Two of these carry a robot's head, with its cameras and display, on a welded steel frame behind the tank.

Heights are from the floor. Each part stands on a flat steel foot bar, 54 mm wide, whose top is at 374.8 mm. The bar has an 8 mm hole under the middle of each part. It ends under a cast steel corner at 882 mm. The corner leads into a crossbar, and the frame's top is at 928 mm. The corner's end will be shaped to match whatever section you choose. The centres of the pair lie 162 mm to each side of the robot's centre line, and the frame may be at most 370 mm wide overall.

Staff push the robot along by the crossbar with up to 50 N, fore and aft. The cameras should hardly move when that happens. The frame is painted after welding and stands in drifting mist. 1,600 a year.

Stiffness matters here more than strength, and a closed tube gives it in every direction for little mass. I take square tube of S235, 38.1 mm with a 1.5 mm wall: its flat end sits squarely on the foot bar and gives a weld on four straight sides.

The 50 N push acts at most 553 mm above the foot bar. Shared by two tubes it gives 25 × 553 = 13,800 N mm on each, and with a section modulus of 2,470 mm³ that is 5.6 MPa. The top moves by about 25 × 553³ / (3 × 205,000 × 47,100) = 0.15 mm, not counting the foot bar's own give.

The part is sawn square at both ends, 507.2 mm long, and needs no holes: what runs in when the frame is washed for painting drains through the hole in the foot bar. With the centres at 162 mm, the outer faces lie 362 mm apart, inside the limit.

CAD program (CadQuery, mm):

```python
"""Upright. z = 0 at its lower end, on the foot bar, 374.8 mm above the floor."""

import cadquery as cq

foot_t = 4.76
deck_top = 370
frame_top = 928
tube = 38.1
tube_wall = 1.5
tube_r = 3
elbow_leg = 46
frame_z = deck_top + foot_t
upright_l = frame_top - elbow_leg - frame_z

bore = tube - 2 * tube_wall

outer = cq.Workplane("XY").rect(tube, tube).extrude(upright_l).edges("|Z").fillet(tube_r)
inner = cq.Workplane("XY").rect(bore, bore).extrude(upright_l).edges("|Z").fillet(tube_r - tube_wall)

result = outer.cut(inner)
```
